Extracted air leaves the degreaser through a straight tube of 60.3 mm that comes out of its rear panel. Please design the support for the rear part of this tube.

It hangs from a frame rail of stainless 304, 40 mm square. The tube's axis is 58 mm below the rail's underside and runs square to the rail. That height matters, because a coupling joins the tube to a damper in front. The support stands 5 mm behind the rail's front face, and a fold of the rear panel begins at 21 mm. The tube is pushed in from the rear, and must come out that way before the tank is lifted.

Tube, damper and couplings weigh 25 N together. The tube is 170 mm long, held at its front end, and passes the support after 104 mm. Somebody may knock its rear end sideways with 100 N. Indoor air; 20 a year.

A plate with a hole holds the tube up and sideways, and still lets it slide out to the rear. I make it 100 x 108 mm, laser cut from 3 mm stainless 304. Its upper edge is welded to the underside of the rail, and it is passivated with the frame.

The hole is 62.3 mm, 2 mm more than the tube, so that the tube goes through without force. Its centre lies 1 mm above the tube's axis. The tube therefore rests on the lower edge of the hole at exactly the right height, in line with the damper.

About 19 mm of metal stays on each side of the hole and 20 mm below it. The knock decides, not the weight: 100 N x 170 / 104 gives 163 N at the plate. If one side strip took that alone over 31 mm, it would see 5.1 N m on 3 x 18.85² / 6 = 178 mm³, or 29 N/mm².

CAD program (OpenSCAD, mm):

```openscad
// Duct hanger. The origin lies on the tube's axis, in the plate's front face; y points up to the rail, and z to the rear.

$fn = 96;

RAIL = 40;
POST_L = 1170;
FOOT_H = 20;
SILL_Z = FOOT_H + RAIL;
HEAD_Z = SILL_Z + POST_L;
DUCT_D = 60.3;
DUCT_Z = 1172;
HANGER_W = 100;
HANGER_T = 3;

eps = 0.01;

// Round cutter that opens both faces, z0 and z1.
module bore(d, z0, z1) {
    translate([0, 0, z0 - eps])
        cylinder(d = d, h = z1 - z0 + 2 * eps);
}

// Rectangular pad from z0 to z1 with rounded corners.
module block(length, width, z0, z1, radius) {
    translate([0, 0, z0])
        linear_extrude(z1 - z0)
            offset(r = radius)
                square([length - 2 * radius, width - 2 * radius], center = true);
}

module hanger() {
    difference() {
        translate([0, (HEAD_Z - DUCT_Z - HANGER_W / 2) / 2, 0])
            block(HANGER_W, HEAD_Z - DUCT_Z + HANGER_W / 2, 0, HANGER_T, 2);
        translate([0, 1, 0])
            bore(DUCT_D + 2, 0, HANGER_T);
    }
}

hanger();
```
